Twelve M10 bolt heads show on the outside of a welding robot's shoulder. They need a cover against spatter and dust that comes off for service.

Measured from the flat seat, on the shoulder axis:
- The heads are 16 mm across and 10 mm high, on a 102 mm circle.
- A flush grease plug lies in the centre.
- The arm has two M4 threads, opposite each other, 33 mm from the axis, each at an angle midway between two heads.
- The machined seat is 144 mm across, with 148 mm clear round it.
- No load beyond knocks and a hand leaning on it. Nothing should stick out that catches a sleeve.
- The robot is painted; 1,500 covers a year.

A shallow round shell does the job. It is a gravity die casting in A356: at 1,500 a year a simple two-part die pays, and spatter does not burn through metal as it would through plastic.

The cap is 144 mm across, flush with its seat, and 15 mm high. Its 3.5 mm roof leaves 11.5 mm inside, so it clears the bolt heads by 1.5 mm. The side tapers by 3 mm for draft and ends in an 8 mm radius, which sheds sleeves.

The M4 threads lie inside the bolt circle, so two posts run down from the roof to the seat. They carry the clamping force straight through, and the roof does not bend. Standing between two heads, at up to 7 mm radius, they stay about 6 mm from them. Counterbores 8 mm wide and 6 mm deep sink the screw heads below the surface.

The part in OpenSCAD (millimetres):

```openscad
// Shoulder cap.

$fn = 360;

eps = 0.01;

CLEAR = 4.5;  // M4
grip = 9;     // the thickness that the screws clamp
head = 8;

radius = 72;
high = 15;
CAP_SCREW_CIRCLE = 66;
COVER_WALL = 3.5;

// Evenly spaced spots on a bolt circle.
module ring(circle, count, first = 0) {
    for (k = [0 : count - 1])
        rotate(first + 360 * k / count)
            translate([circle / 2, 0, 0])
                children();
}

// A round solid from r1 at z1 to r2 at z2, with its upper edge rounded.
module barrel(r1, r2, z1, z2, edge, steps = 24) {
    lean = atan((r1 - r2) / (z2 - z1));
    middle = [r2 - edge * (1 - sin(lean)) / cos(lean), z2 - edge];
    rotate_extrude()
        polygon([
            [0, z1],
            [r1, z1],
            for (k = [0 : steps])
                let (a = lean + (90 - lean) * k / steps)
                    middle + edge * [cos(a), sin(a)],
            [0, z2]
        ]);
}

module hub_cap_body() {
    barrel(radius, radius - 3, 0, high, 8);
}

module screw_boss() {
    rotate_extrude()
        polygon([[0, -2], [6, -2], [6, 0], [7, high], [0, high]]);
}

module hub_cap_room() {
    difference() {
        barrel(radius - COVER_WALL, radius - 2 - COVER_WALL, -1, high - COVER_WALL, 5);
        ring(CAP_SCREW_CIRCLE, 2, 90) screw_boss();
    }
}

module hub_cap_cuts() {
    ring(CAP_SCREW_CIRCLE, 2, 90) {
        translate([0, 0, grip]) cylinder(d = head, h = high - grip + eps);
        translate([0, 0, -eps]) cylinder(d = CLEAR, h = grip + 2 * eps);
    }
}

module hub_cap() {
    difference() {
        hub_cap_body();
        hub_cap_room();
        hub_cap_cuts();
    }
}

hub_cap();
```
